A motor's supply and signals enter through a socket that stands on its circuit board, inside the round can. Design the socket body. Heights count from the board's upper face, and distances from the motor's axis.

1. It takes a plug of 6.75 x 3.05 mm, centred 17.35 mm from the axis, and ends level with the can's rim at 13.4 mm.
2. It holds nine 0.46 mm posts on a 2 x 5 grid of 1.27 mm pitch. One outer corner is empty. Their tails go into the board.
3. The can's bore is 40.1 mm up to 8.7 mm, and 40.4 mm above.
4. The rear cap's skirt starts at 8.7 mm, against the can's bore, and is 0.85 mm thick. Its notch is 11.7 mm wide and begins 14.15 mm from the axis.
5. The board may sit 0.5 mm high or low.
6. The plug must hold against 10 N, and a hard pull must not load the solder alone.

Quantity: 50,000 a year.

Nine insulated posts and a curved outside call for a moulding, here in PA6. The body is 11.4 mm wide and its back follows the can, with 0.15 mm of play.

The mouth is 7.4 mm wide and 6 mm deep, which leaves the plug's back within reach of a finger. A round rib at each end brings the gap down to 6.55 mm, so the plug is pinched by 0.1 mm a side. The ribs start with a cone to lead it in.

The floor is 2 mm thick and grips the posts in 0.45 mm holes. Below it the body is hollow, so that no thick block of nylon has to cool.

Low side ribs widen the body to 13.4 mm and stop at 8.2 mm. If the plug is wrenched, they meet the cap's skirt after 0.5 mm, or after 1 mm where the board sits low. Soldered posts do not give that far, so with these ribs only, the solder would bear the pull alone. The socket's foot is therefore also bonded to the board with epoxy: some 20 mm² at 2 MPa hold 40 N. The plug slips out sooner, at some 15 N from the ribs in its mouth and about 1 N from each of nine contacts. The epoxy goes on before the posts are soldered, and a gap of 2 mm in it lets the hollow breathe as they heat.

The mould parts under the slightly larger head, and the walls taper by 0.6° away from that line. At the sides the parting line steps down 1 mm to the tops of the ribs, which would otherwise be locked in. The neck leans the wrong way there, but only by 0.01 mm, and nylon slips over that.

The part in FreeCAD (millimetres):

```python
"""Outlet."""

import math

import FreeCAD as App
import Part
from FreeCAD import Vector

CAN_L = 66
MOUTH_D = 40.4  # seat of the cap
RELIEF_D = 40.1  # the can's bore below that seat
CAP_RECESS = 1.2
CAP_SKIRT = 3.5
OUTLET_W = 11.4
OUTLET_Y = 14.3  # its flat side, below the axis
OUTLET_PLAY = 0.15  # round it
OUTLET_FLOAT = 0.5  # each way along the axis, as the board may sit high or low
PLUG_L = 6.75  # of the plug's body, which is 3.05 thick
PLUG_W = 7.4  # the mouth
PLUG_Y = 15.7
PLUG_R = 19.3
PLUG_DEPTH = 6  # leaves the plug's back to a finger
GRIP_D = 0.9  # a round rib in each end of the mouth pinches the plug: some 15 N hold it, besides its contacts
GRIP_L = 3.5  # with its cone
GRIP_LEAD = 1.2
GRIP_PINCH = 0.1  # a side
OUTLET_FLOOR = 2
CORING_R = 19  # hollow under that floor
CORING_Y = 15.3
RIB_W = 1  # ribs that stop at the cap's skirt if the plug is wrenched
RIB_Y = 17.6
CONTACT_D = 0.46  # the posts
CONTACT_PITCH = 1.27
CONTACT_Y = 17.35
PIN_PRESS = 0.01  # on the plain wire; a rolled knurl bites into the nylon and holds each pin
PINOUT = [("GND", "GND", "VM", "VM", "VM"), ("PWM_IN", "DIR_IN", "FG_OUT", "GND", None)]
CONTACTS = [((CONTACT_PITCH * (k - 2), CONTACT_PITCH * (0.5 - row) - CONTACT_Y), name) for row, names in enumerate(PINOUT) for k, name in enumerate(names) if name]
SUPPLY_SPOTS = [spot for spot, name in CONTACTS if name in ("VM", "GND")]
SIGNAL_SPOTS = [spot for spot, name in CONTACTS if spot not in SUPPLY_SPOTS]
STATOR_D = 40
DRAFT = 0.6  # degrees
WALL_T = 0.9
BOARD_T = 1.6
BOARD_Z = 51
CAP_Z = CAN_L - CAP_RECESS
SHOULDER_Z = CAP_Z - CAP_SKIRT
OUTLET_Z = BOARD_Z + BOARD_T  # the foot is bonded here with epoxy, which spares the solder
OUTLET_H = CAN_L - OUTLET_Z
RIB_H = SHOULDER_Z - OUTLET_FLOAT - OUTLET_Z
NECK_H = SHOULDER_Z + OUTLET_FLOAT - OUTLET_Z


def arched_down(width, flat, radius, top, depth):
    """A section of the socket: a flat side toward the axis, and an arch that follows the can.

    It is set at the height top and drawn down, narrowing by the mould's draft.
    """
    inset = depth * math.tan(math.radians(DRAFT))
    bottom = top - depth
    far = radius + 1  # clear of the arch
    # the wedge narrows along its y, which is then turned up to z
    wedge = Part.makeWedge(
        -width / 2 + inset, bottom, flat + inset, flat, -width / 2,
        width / 2 - inset, top, far, far, width / 2,
    ).rotated(Vector(0, 0, 0), Vector(1, 0, 0), 90)
    cone = Part.makeCone(radius - inset, radius, depth, Vector(0, 0, bottom))
    return cone.common(wedge)


def arched_up(width, flat, radius, bottom, height):
    """The same section set at the height bottom and drawn up."""
    return arched_down(width, flat, radius, -bottom, height).rotated(Vector(0, 0, 0), Vector(0, 1, 0), 180)


def outlet_mouth():
    """The room for the plug, less the two ribs that pinch it."""
    grip = Part.makeCylinder(GRIP_D / 2, GRIP_L - GRIP_LEAD)
    grip = grip.fuse(Part.makeCone(GRIP_D / 2, 0, GRIP_LEAD, Vector(0, 0, GRIP_L - GRIP_LEAD)))
    grip = grip.translated(Vector(PLUG_L / 2 - GRIP_PINCH + GRIP_D / 2, -CONTACT_Y, OUTLET_H - PLUG_DEPTH))
    mouth = arched_down(PLUG_W, PLUG_Y, PLUG_R, OUTLET_H, PLUG_DEPTH)
    return mouth.cut(grip).cut(grip.rotated(Vector(0, -CONTACT_Y, 0), Vector(0, 0, 1), 180))


coring = arched_up(PLUG_W + 2 * WALL_T, CORING_Y, CORING_R, 0, OUTLET_H - PLUG_DEPTH - OUTLET_FLOOR)
neck = arched_down(OUTLET_W, OUTLET_Y, RELIEF_D / 2 - OUTLET_PLAY, NECK_H, NECK_H)
ribs = arched_down(OUTLET_W + 2 * RIB_W, RIB_Y, STATOR_D / 2 - OUTLET_PLAY, RIB_H, RIB_H)
head = arched_up(OUTLET_W, OUTLET_Y, MOUTH_D / 2 - OUTLET_PLAY, NECK_H, OUTLET_H - NECK_H)
outlet = neck.fuse(ribs).fuse(head).removeSplitter()
outlet = outlet.cut(outlet_mouth()).cut(coring)
for x, y in SUPPLY_SPOTS + SIGNAL_SPOTS:
    outlet = outlet.cut(Part.makeCylinder((CONTACT_D - PIN_PRESS) / 2, OUTLET_H, Vector(x, y, 0)))

result = outlet.removeSplitter()
Part.show(result)
```
